The inner end of a winch's 8 mm wire rope comes out through the drum's flange and must be held flat against its outer face. Taking the rope's line as datum, two M8 threads go through the 9.5 mm flange 12 mm to each side of it, and the rope may be squeezed to 7 mm; the column's wall stands 22.5 mm off the turning flange. The hoist pulls with 8.8 kN on the full drum and with 12.6 kN on the nearly bare one, but three wraps always stay on the drum, and the clamp must still be undone on site, outdoors, when the rope is changed; 150 a year.

With three wraps left and a friction of 0.1, the drum itself takes most of the pull: 12.6 kN / e^(0.1 × 6π) leaves 1.9 kN for the clamp.

A flat plate under two bolts is enough. It is 32 × 48 mm, laser-cut from 6.35 mm S355 and zinc-plated, with 9 mm holes 24 mm apart so that the rope passes between the bolts. Tightened to 6 kN each, they hold 2 × 6 × 2 × 0.1 = 2.4 kN. That bends the plate to about 335 MPa, so the bolts must not be pulled up harder.

Height counts here. Rope, plate and a 5.3 mm bolt head stand 18.7 mm off the flange, which passes the wall by 3.8 mm. M8 × 22 bolts use 8.7 mm of the flange's thread and don't come through. The corners have a 6 mm radius.

The part in CadQuery (millimetres):

```python
"""Rope clamp."""

import cadquery as cq

T6 = 6.35
CLEAR = {3: 3.2, 4: 4.5, 6: 6.6, 8: 9, 10: 11, 12: 13.5, 16: 17.5, 18: 19, 20: 21, 24: 25}
CLAMP_SCREWS = 24

thickness = T6

result = (
    cq.Workplane("XY")
    .rect(32, CLAMP_SCREWS + 24)
    .extrude(thickness)
    .edges("|Z")
    .fillet(6)
    .faces(">Z")
    .workplane(origin=(0, 0, thickness))
    .rarray(1, CLAMP_SCREWS, 1, 2)
    .hole(CLEAR[8])
)
```
